A mower's cutting deck floats: an obstacle can push it up 15 mm, against about 15 N. This part covers the blades and does the pushing up. Datum: the spindle's axis; heights above the ground at the lowest cut; mm.

- Blades: 240 circle at z = 41.
- Motor carrier above: flat foot at z = 68, with the motor's 30 pilot through it. Four M4 screws at 22 radius hold motor and guard; two more screw heads lie on the same circle, fore and aft. The four also clamp a heat plate, 150 across and 1.5 thick, under the guard; the pilot ends on it, at z = 63.7.
- A bellows' inner flange, 2.4 thick and from 29 radius outward, is clamped between guard and foot.
- Ahead is a comb with seven teeth, 29 apart, that end at z = 48. What passes under them mustn't jam the deck.
- Grass should arrive upright; clippings must get out.
- Walls stand 144 ahead of and 138 behind the axis.
- A lost blade carries about 1 J.
- 30,000 a year.

PP-GF30 slides over ground and wet grass and is stiff enough for a thin, wide cover; it is injection moulded from the hub. The top is 2.3 mm thick with twelve radial ribs. A raised land at the hub leaves 2 mm for the 2.4 mm bellows flange, so it is squeezed as the screws pull up.

The rim's wall stands 5 mm outside the blade tips. Ahead and behind it ends at z = 54, 13 mm above the blades, so that grass comes in standing and clippings leave. At the sides it reaches down to z = 37, below the blades.

The ends of those sides slope at 35°. So do seven runners, 3.4 mm wide, behind the comb's teeth; they start at about the teeth's height and fall to z = 37. Without friction, 15 × tan 35° = 10.5 N of push lifts the deck. The runners' tips stay 2.5 mm from the front wall.

The rim can stop a lost blade only at the sides, and whether it does is to be tested. At the blades' height it reaches 41 mm each way from the axis, about a fifth of the circle. Behind, a lost blade flies out under it. Ahead, it may strike a runner, but a blade is 18 mm wide and can pass endways through the 26 mm between two of them, and the comb's teeth end 7 mm too high to catch it. So the test must be made on the whole mower, with targets all round.

The model, in FreeCAD:

```python
"""Blade guard."""

import math

import FreeCAD as App
import Part
from FreeCAD import Vector

SIDES = (-1, 1)  # right, left


def polar(radius, count, start=0):
    return [(radius * math.cos(a), radius * math.sin(a)) for a in (math.radians(start + 360 * k / count) for k in range(count))]


DRAFT = 1
M4_CLEAR = 4.5
COMB_PITCH = 29
COMB_TEETH = 7
CUT_HEIGHT = 41
CUP_FOOT = 68
BLADE_MOTOR_SCREWS = polar(22, 4, 45)
CUP_SCREWS, MOTOR_PILOT = polar(22, 2), 30  # the motor's own screws; its pilot reaches through cup and guard to the heat plate
GUARD_R, GUARD_TOP, GUARD_UNDER, GUARD_BROW, GUARD_FOOT = 128, CUP_FOOT - 2, CUP_FOOT - 4.3, CUT_HEIGHT + 13, CUT_HEIGHT - 4  # open under its brow, ahead and behind; its sides reach below the blades
GUARD_SIDE, RUNNER_RING, RUNNER_LENGTH, RAMP = 35, 124.5, 17, 35  # half length of the sides; the runners stand outside that radius, behind the comb's teeth; slope of both in degrees


def slope(degrees):
    return math.tan(math.radians(degrees))


def slab(x0, x1, y0, y1, start, end):
    """An oblong drawn from one level to another; it narrows by the draft."""
    (low, a), (high, b) = sorted([(start, 0), (end, abs(end - start) * slope(DRAFT))])
    # a wedge rises along y, so it is stood up afterwards
    wedge = Part.makeWedge(x0 + a, low, -y1 + a, -y1 + b, x0 + b,
                           x1 - a, high, -y0 - a, -y0 - b, x1 - b)
    wedge.rotate(Vector(0, 0, 0), Vector(1, 0, 0), 90)
    return wedge


def side_face(points, y=0):
    """A face through points in x and z."""
    corners = [Vector(x, y, z) for x, z in points]
    return Part.Face(Part.makePolygon(corners + corners[:1]))


def through(points, reach=300):
    """A side outline drawn right across the mower."""
    return side_face(points, -reach).extrude(Vector(0, 2 * reach, 0))


def comb_teeth():
    return [COMB_PITCH * (k - (COMB_TEETH - 1) / 2) for k in range(COMB_TEETH)]


def runner(y):
    """A ramp that lifts the deck over what has passed under the comb."""
    heel = math.sqrt(RUNNER_RING ** 2 - max(abs(y) - 1.7, 0) ** 2)
    tip, rise = heel + RUNNER_LENGTH, (RUNNER_LENGTH - 1) * slope(RAMP)
    blade = (heel, tip, y - 1.7, y + 1.7)
    side = [(heel - 1, GUARD_FOOT), (heel + 1, GUARD_FOOT), (tip + 1, GUARD_FOOT + rise + slope(RAMP)), (tip + 1, GUARD_BROW + 1), (heel - 1, GUARD_BROW + 5)]
    return slab(*blade, GUARD_BROW, GUARD_FOOT).fuse(slab(*blade, GUARD_BROW, GUARD_BROW + 6)).common(through(side))


top, under, brow, foot, hub = GUARD_TOP, GUARD_UNDER, GUARD_BROW, GUARD_FOOT, MOTOR_PILOT / 2 + 0.2
run = (brow - foot) / slope(RAMP)
profile = side_face([(hub, CUP_FOOT), (28, CUP_FOOT), (28.2, top), (108, top), (GUARD_R, brow + 1), (GUARD_R + 0.05, brow), (GUARD_R - 0.25, foot), (GUARD_R - 2.5, foot), (GUARD_R - 2.8, brow - 0.5),
                     (107.3, under), (hub, under)])
guard = profile.revolve(Vector(0, 0, 0), Vector(0, 0, 1), 360)

# grass comes in standing at the front, and clippings leave at the rear
for s in SIDES:
    guard = guard.cut(through([(s * GUARD_SIDE, foot), (s * (GUARD_SIDE + run), brow), (s * 150, brow), (s * 150, foot - 1), (s * GUARD_SIDE, foot - 1)]))

runners = [runner(y) for y in comb_teeth()]
rib = slab(60, 107, -1, 1, top - 1, CUP_FOOT)
ribs = [rib.rotated(Vector(0, 0, 0), Vector(0, 0, 1), 30 * k) for k in range(12)]
guard = guard.multiFuse(runners + ribs).removeSplitter()

holes = [Part.makeCylinder(M4_CLEAR / 2, 40, Vector(x, y, 40)) for x, y in BLADE_MOTOR_SCREWS]
holes += [Part.makeCylinder(4.2, 40, Vector(x, y, 40)) for x, y in CUP_SCREWS]
for hole in holes:
    guard = guard.cut(hole)

result = guard
Part.show(result)
```
